A motor unit on a robot's trunk drives a flexible shaft, and this part closes the unit's front and carries the fitting that the shaft is screwed to. From the motor's axis, the fitting is a disc of 23.6 mm with a 13.97 mm spigot, 1.5 mm long, and six M2 screws, evenly spaced on a 9.2 mm radius with one straight above the axis, that reach 4 mm past its face; two side bars behind lie 10 to 15 mm out on each side, from 10 mm below to 8.5 mm above the axis, on legs that run down to the trunk 22 mm below it, with M2 threads 12.5 mm out at heights of 6 and −7 mm. It takes the motor's 0.31 N m and the pull of the shaft's casing in dry indoor use, and two are made a year.

What matters here is that the fitting stays centred on the motor; the torque is small, at 0.31 / 0.0092 / 6 = 6 N on each screw. I mill the plate from 4 mm of 6061-T6, which holds M2 threads directly over the whole reach of the screws.

A 14 mm bore takes the spigot. The six tapped holes leave 1.2 mm to this bore.

The side bars ask for a rectangle of 30 × 18.5 mm. Its top lies 8.5 mm above the axis, below the uppermost screw at 9.2, so a disc of the fitting's own diameter is merged with it. That leaves 1.6 mm outside the threads. The four inner corners where disc and rectangle meet have a 3.5 mm radius. Four 2.2 mm holes take the screws to the bars. They let the plate shift by 0.1 mm each way, so the motor is lined up with the fitting at assembly: the screws of the motor's own plate are tightened only once the shaft turns freely.

The model, in build123d:

```python
"""Yaw front plate, lying on its rear face: z runs along the motor's axis toward the fitting, and y is up."""

import math
from functools import cache
from build123d import *

Z = Vector(0, 0, 1)
SIDES = (-1, 1)
LEAD_IN = 0.3
CLEAR = {1.6: 1.8, 2: 2.2, 2.5: 2.7, 3: 3.4}
YAW_PLATE_T = 4
YAW_PLATE_SCREWS = [(s * 12.5, z) for s in SIDES for z in (6, -7)]
ADAPTER_D = 23.6
ADAPTER_PILOT = (14, 1.5)
ADAPTER_BOLT_R = 9.2
BLOCK_HALF = 15
BLOCK_LOW = -10
BLOCK_TOP = 8.5


def frame(origin, z, x=None):
    return Location(Plane(origin, x_dir=x, z_dir=z))


def polar(r, angle, centre=(0, 0)):
    return centre[0] + r * math.cos(math.radians(angle)), centre[1] + r * math.sin(math.radians(angle))


def at_z(points, z):
    return [(x, y, z) for x, y in points]


def bosses(points, along, d, length, mode=Mode.ADD):
    with Locations(*[frame(p, along) for p in points]):
        Cylinder(d / 2, length, align=(Align.CENTER, Align.CENTER, Align.MIN), mode=mode)


def bores(points, along, d, depth, lead=0):
    """Round holes from the points, with a lead-in chamfer at the mouth."""
    bosses(points, along, d, depth, Mode.SUBTRACT)
    if lead:
        with Locations(*[frame(p, along) for p in points]):
            Cone(d / 2 + lead, d / 2 - lead, 2 * lead, align=(Align.CENTER, Align.CENTER, Align.MIN), mode=Mode.SUBTRACT)


def round_corners(sketch, points, radius):
    for point in points:
        fillet(sketch.vertices().sort_by_distance(point)[0], radius)


ADAPTER_BOLTS = [polar(ADAPTER_BOLT_R, a) for a in range(30, 390, 60)]


def yaw_plate_outline():
    with BuildSketch() as plate:
        with Locations((0, (BLOCK_LOW + BLOCK_TOP) / 2)):
            Rectangle(2 * BLOCK_HALF, BLOCK_TOP - BLOCK_LOW)
        Circle(ADAPTER_D / 2)
        round_corners(plate, [(s * math.sqrt(ADAPTER_D ** 2 / 4 - z * z), z) for s in SIDES for z in (BLOCK_LOW, BLOCK_TOP)], 3.5)
    return plate.sketch


@cache
def make_yaw_front_plate():
    with BuildPart() as plate:
        extrude(yaw_plate_outline(), YAW_PLATE_T)
        bores([(0, 0, YAW_PLATE_T)], -Z, ADAPTER_PILOT[0], YAW_PLATE_T, LEAD_IN)
        bores(at_z(ADAPTER_BOLTS, 0), Z, 2, YAW_PLATE_T)
        bores(at_z(YAW_PLATE_SCREWS, 0), Z, CLEAR[2], YAW_PLATE_T)
    return plate.part


result = make_yaw_front_plate()
```
